On the rover's lid each mounting rail is in two lengths, because the lid drops by 9 degrees at a crease. Design the piece that keeps the two lengths in line. Both are 20 mm high with a 6 mm slot at mid-height in the outer flank, for M5 slot nuts. Their lower corners meet at the crease. Each length is also screwed to the lid, but one foot of a payload, 125 N, may stand at the joint. Keep within the flank's height, so that plates can lie on top. It lives outdoors. We build 100 rovers with two each.

A flat plate on the outer flank can follow the bend in its own plane, so no folding is needed: the laser cuts a shallow chevron with the 9 degree kink in its outline. Two screws in each leg stop the rails from tilting against each other; one would act as a hinge. They sit 13 and 34 mm from the crease, in 5.5 mm holes on the slot's centre line.

The plate is 16 mm high, leaving 2 mm of flank free above and below. In 3 mm 5052 sheet, 125 N at the farther screw gives 4.3 N m, about 35 MPa across the hole. The ends run 8 mm past the outer screws and have 2 mm corner radii. Both sides of the rover take the same plate. It is tumbled and anodised black.

The model, in OpenSCAD:

```openscad
// Rail splice.

$fn = 96;

THICK = 3;
CLEAR = 5.5;    // M5
NOSE_ANGLE = 9;
PROFILE = 20;
SPLICE_HOLES = [13, 34];
SPLICE_W = 16;
RADIUS = 2;

end = SPLICE_HOLES[1] + 8;
low = (PROFILE - SPLICE_W) / 2;
high = (PROFILE + SPLICE_W) / 2;

function setback(radius, angle) = radius * tan(angle / 2);

// A point of the straight arm, carried over to the nose arm.
function on_nose(p) = [
    -p[0] * cos(NOSE_ANGLE) - p[1] * sin(NOSE_ANGLE),
    -p[0] * sin(NOSE_ANGLE) + p[1] * cos(NOSE_ANGLE)
];

function arc(centre, r, from, to) =
    [for (a = [from : 360 / $fn : to]) centre + r * [cos(a), sin(a)]];

STRAIGHT_POINTS = [for (y = SPLICE_HOLES) [y, PROFILE / 2]];
SPLICE_POINTS = concat(STRAIGHT_POINTS, [for (p = STRAIGHT_POINTS) on_nose(p)]);

// The rounded end of the straight arm, from its low corner to its high one.
tip = concat(
    arc([end - RADIUS, low + RADIUS], RADIUS, -90, 0),
    arc([end - RADIUS, high - RADIUS], RADIUS, 0, 90)
);
nose = [for (i = [len(tip) - 1 : -1 : 0]) on_nose(tip[i])];

// Holes through the sheet that lies at these places.
module pierce(places, d) {
    for (p = places)
        translate([p[0], p[1], -THICK - 1])
            cylinder(d = d, h = 2 * (THICK + 1));
}

module rail_splice() {
    difference() {
        linear_extrude(THICK)
            polygon(concat(
                tip,
                [[-setback(high, NOSE_ANGLE), high]],
                nose,
                [[-setback(low, NOSE_ANGLE), low]]
            ));
        pierce(SPLICE_POINTS, CLEAR);
    }
}

rail_splice();
```
